Two of these moving cheeks hang under the plate that carries a drone's cinema camera, and let it tilt from 20° down to 40° up; the yearly need is 240. From the pivot (y to the rear, z up, mm) the plate's underside is at z = 8, with M3 screws that reach 7 into the cheek at y = −46, −26 and 20, and a strap 20 wide and 1.5 thick crosses between plate and cheek, centred on y = −6. A fixed cheek bears on the outer face; through it come an M4 pivot screw and an M3 lock screw at (4.5, −25.6), the base plate lies 35 below the pivot, and each side carries 40 N down and 2.6 N·m about the pivot.

This cheek is mostly a place for threads: three from above, two from the side. Aluminium 7075 holds small threads well, so I rout it from 5 mm plate and drill and tap it in a jig.

The top is a bar 78 mm long and at least 12 mm high. That height gives the plate screws 9.5 mm of hole for their 7 mm reach and leaves at least 2.5 mm underneath. Beside them 1 mm of metal remains on each side.

A notch 23 mm long and 2 mm deep lets the strap pass. It lies over the pivot, where 4 mm of metal stays between notch and thread.

From the bar a leg with a window reaches down to the lock screw. There, 2.6 N·m becomes 100 N at 26 mm radius. The leg ends less than 31 mm from the pivot, so it swings at least 4 mm clear of the base plate.

CAD program (CadQuery, mm):

```python
"""Tilt hanger. Moving cheek, under the camera plate."""

import math
import cadquery as cq

STRAP_T = 1.5
STRAP_SLOT = (3, 23)
TILT = 10
INDEX_R = 26
BRACKET_T = 5
HANGER_SCREWS_Y = (-56, -36, 10)
BRACKET_THREAD = 9.5
TABLE_Y, TABLE_Z = 10, 8  # origin and underside of the camera plate; its holes and its load are placed from there
CAMERA_STRAPS_Y = (-74, -16)


def sin(degrees):
    return math.sin(math.radians(degrees))


def cos(degrees):
    return math.cos(math.radians(degrees))


def rounded(corners):
    """A polygon of (x, y, radius) corners."""
    points = [(x, y) for x, y, _ in corners]
    shape = cq.Sketch().polygon(points + points[:1])
    for x, y, radius in corners:
        if radius:
            shape = shape.reset().vertices(cq.selectors.NearestToPointSelector((x, y, 0))).fillet(radius)
    return shape.reset()


HANGER_THREADS = [(0, TABLE_Y + y, TABLE_Z) for y in HANGER_SCREWS_Y]
INDEX_HOLE = (INDEX_R * sin(TILT), -INDEX_R * cos(TILT))  # in the hanger

front, rear = HANGER_THREADS[0][1] - 6, HANGER_THREADS[-1][1] + 6
index_y, index_z = INDEX_HOLE

outline = rounded([(front, TABLE_Z, 0), (front, -4, 3), (-26, -8, 12), (index_y - 3, index_z - 4, 4), (index_y + 4.2, index_z - 4, 4), (rear, -4, 8), (rear, TABLE_Z, 0)])
window = rounded([(-16, -8.5, 2), (index_y - 1, index_z + 5, 2), (8.5, -8.5, 2)])

# the rear strap passes here
strap_slot = (
    cq.Workplane("XY")
    .box(BRACKET_T, STRAP_SLOT[1], 2 * STRAP_T + 1)
    .edges("|X")
    .fillet(1.6)
    .translate((0, TABLE_Y + CAMERA_STRAPS_Y[1], TABLE_Z))
)
pivot_hole = cq.Workplane("YZ").circle(4 / 2).extrude(BRACKET_T, both=True)
index_hole = cq.Workplane("YZ").center(*INDEX_HOLE).circle(3 / 2).extrude(BRACKET_T, both=True)
threads = cq.Workplane("XY").pushPoints(HANGER_THREADS).circle(3 / 2).extrude(-BRACKET_THREAD)

hanger = (
    cq.Workplane("YZ")
    .placeSketch(outline)
    .extrude(BRACKET_T / 2, both=True)
    .cut(cq.Workplane("YZ").placeSketch(window).extrude(BRACKET_T, both=True))
    .cut(strap_slot)
    .cut(pivot_hole)
    .cut(index_hole)
    .cut(threads)
)

result = hanger
```
